- Sits in each end corner of a moving saddle. It closes the corner against loose screws and leads a steel sealing band back to the magnets on the stage's side.
- Sizes are in mm from the saddle's middle along, the stage's centreline across, and the base's underside up.
- Band: 0.1 thick, 25 to 53 up. Its inner face lies 62.5 across from 98 along outward. Inward of that it curves away from the stage on a 44.5 radius.
- Stage side and saddle may stray sideways by less than 1 mm together.
- Saddle: 200 long; a seat 55 up with an M3 thread pointing down at 90 along, 70 across; a skirt whose inner face is 77 across.
- Another guide, inside the band, ends 77 along.
- Up to 1.8 m/s, all day, unlubricated.
- The four corners are mirrored. One saddle in three has no bands.
- Yearly need: 720.

Magnets pull the band home by themselves; the shoe only has to bring it within their reach and fill the corner. It is milled from acetal, since it may rub on the band without lubricant.

Its inner face follows the band's curve with 1 mm of play. That is more than stage and saddle can stray, so the shoe never pinches the band against the stage. The remaining gap still keeps loose screws out.

The block reaches from the band to the skirt and is 17 mm long, ending flush with the saddle. It runs from 21 to 55 mm up and so covers the band's whole width, with 4 mm to spare below. About 4 mm of material stays between the screw hole and the curved face.

Curve and hole run straight through the height. The piece can therefore be turned over for the mirrored corners. On the saddle without bands the same shoe closes the corners.

CAD program (OpenSCAD, mm):

```openscad
/* Strip shoe. Closes the saddle's end and leads the side strip back to its magnets; the origin is on its screw. */

$fn = 96;

BASE_W = 125;
SIDE = BASE_W / 2;
COVER_L = 645;
SADDLE_L = 200;
SKIRT_Y = 77;
RISER_TOP = 55;
STRIP_T = 0.1;
STRIP_LIFT = 9.5;  // the strip's bow inside the saddle
RAMP_X = [58, 98];
GUIDE_Z = 21;
SHOE_L = 17;
SHOE_PLAY = 1;  // more play than base, cover and skirt can stray together
SHOE_SCREW = [90, 70];
CLEAR_M3 = 3.4;
GUIDE_H = RISER_TOP - GUIDE_Z;

ARC_STEPS = 32;
eps = 0.01;

// All that lies within `offset` of the side strip's inner face; y = 0 is the base's side.
module inside_strip(offset) {
    crest = RAMP_X[0];
    foot = RAMP_X[1];
    bend = (pow(foot - crest, 2) + pow(STRIP_LIFT, 2)) / (4 * STRIP_LIFT);
    slope = asin((foot - crest) / (2 * bend));
    outer = bend + offset;
    inner = bend - offset;

    for (side = [0, 1])
        mirror([side, 0])
            polygon(concat(
                [[COVER_L / 2, offset], [COVER_L / 2, -SIDE], [0, -SIDE], [0, STRIP_LIFT + offset]],
                [for (i = [0 : ARC_STEPS]) let (a = slope * i / ARC_STEPS)
                    [crest + outer * sin(a), STRIP_LIFT - bend + outer * cos(a)]],
                [for (i = [ARC_STEPS - 1 : -1 : 0]) let (a = slope * i / ARC_STEPS)
                    [foot - inner * sin(a), bend - inner * cos(a)]]
            ));
}

x = SHOE_SCREW[0];
y = SHOE_SCREW[1];

difference() {
    translate([SADDLE_L / 2 - SHOE_L - x, SIDE - y, -GUIDE_H / 2])
        cube([SHOE_L, SKIRT_Y - SIDE, GUIDE_H]);

    translate([-x, SIDE - y, 0])
        linear_extrude(2 * GUIDE_H, center = true)
            inside_strip(STRIP_T + SHOE_PLAY);

    cylinder(d = CLEAR_M3, h = GUIDE_H + 2 * eps, center = true);
}
```
